- Keeps electrical leads away from a turning camera mount and its gear.
- Datum: pan axis, z = 0 on the fixed base plate.
- Gear on the axis: 31 mm across its tips, up to z = 5.5, with a turning 28 mm boss above it. Pinion 11 mm across at y = -20.05; beside it, at x = ±4.5, its motor's two M1.6 screw heads, 3 mm across and 1.6 high. Sensor with 7 mm head at x = -21.
- The mount turns endlessly from z = 9.5 up and sweeps 40 mm radius; its outer screws reach z = 18.3.
- Leads up to 2 mm thick rise through the base in an oval 9 × 16 mm at x = 20, which a flush silicone bush narrows to 7 × 14, and must leave toward +x. They are already in place when this piece goes on.
- Base: M2 threads at (18.5, ±13) and (-18.5, 13); heads of four M3 screws, 5.5 mm across, on 29 mm radius at 45°.
- Boards stand 44 mm from the axis.
- No load but the leads' push. Dry gas. 100 a year.

One piece has to be floor, duct and fence, with thin walls and no real load. Sintered PA12 makes that without a tool.

The fence has an outer radius of 43 mm and a 1.2 mm wall. That leaves 1.8 mm to the mount's sweep inside and 1 mm to the boards outside. At 22.5 mm high it stands over the mount's outer screws at 18.3.

Toward +x a duct 19 mm wide and 8 high covers the 7 × 14 mm that the bush leaves open and runs out through the fence. It is open below, so the guard is laid over leads that are already there, and it stays 1.5 mm under the mount. Inside, 16.6 × 6.8 mm are free.

The middle opening of 32.8 mm clears the gear by 0.9 mm all round. Holes of 14 and 11 mm clear pinion and sensor, the first also the motor's screw heads by 1 mm, and 7 mm holes pass the M3 heads. Three M2 screws hold it.

The model, in build123d:

```python
"""Pan guard. The duct is open below, so it is laid over the leads."""

import math
from build123d import *

CLEAR = {1.6: 1.8, 2: 2.4, 2.5: 2.9, 3: 3.4, 4: 4.5, 5: 5.5}  # ISO 273, medium
CAP_HEAD = {1.6: 3, 2: 3.8, 2.5: 4.5, 3: 5.5, 4: 7, 5: 8.5}  # ISO 4762
POD_SCREW_R = 29
HOME_R = 21
GUARD_R, GUARD_H, GUARD_WALL, GUARD_BORE_R, DUCT_W, DUCT_H = 43, 22.5, 1.2, 16.4, 19, 8
GUARD_SCREW_X, GUARD_SCREW_Y, GUARD_PINION_D, GUARD_HOME_D = 18.5, 13, 14, 11
MODULE = 0.5
PINION_TEETH = 20
WHEEL_TEETH = 60
CENTRE_PLAY = 0.05
PAN_CENTRES = MODULE * (WHEEL_TEETH + PINION_TEETH) / 2 + CENTRE_PLAY
UP = (Align.CENTER, Align.CENTER, Align.MIN)
DOWN = (Align.CENTER, Align.CENTER, Align.MAX)


def polar(radius, angle):
    return radius * math.cos(math.radians(angle)), radius * math.sin(math.radians(angle))


def ring_of(radius, count, start=0):
    return [polar(radius, start + 360 * k / count) for k in range(count)]


def bore(d, depth):
    Cylinder(d / 2, depth, align=DOWN, mode=Mode.SUBTRACT)


POD_SCREWS = ring_of(POD_SCREW_R, 4, 45)
HOME_SPOT, GUARD_SCREWS = (-HOME_R, 0), [(a * GUARD_SCREW_X, b * GUARD_SCREW_Y) for a, b in ((1, -1), (1, 1), (-1, 1))]

with BuildPart() as guard:
    Cylinder(GUARD_R, GUARD_H, align=UP)
    with Locations((0, 0, GUARD_WALL)):
        Cylinder(GUARD_R - GUARD_WALL, GUARD_H, align=UP, mode=Mode.SUBTRACT)
    with BuildSketch():
        Rectangle(GUARD_R, DUCT_W, align=(Align.MIN, Align.CENTER))
        Circle(GUARD_R - GUARD_WALL / 2, mode=Mode.INTERSECT)
    extrude(amount=DUCT_H)
    with BuildSketch():
        Rectangle(2 * GUARD_R, DUCT_W - 2 * GUARD_WALL, align=(Align.MIN, Align.CENTER))
        Circle(GUARD_BORE_R + GUARD_WALL, mode=Mode.SUBTRACT)
    extrude(amount=DUCT_H - GUARD_WALL, mode=Mode.SUBTRACT)
    with Locations((0, 0, DUCT_H)):
        for spots, d in (([(0, 0)], 2 * GUARD_BORE_R), ([(0, -PAN_CENTRES)], GUARD_PINION_D), ([HOME_SPOT], GUARD_HOME_D), (POD_SCREWS, CAP_HEAD[3] + 1.5), (GUARD_SCREWS, CLEAR[2])):
            with Locations(*spots):
                bore(d, DUCT_H)

result = guard.part
```
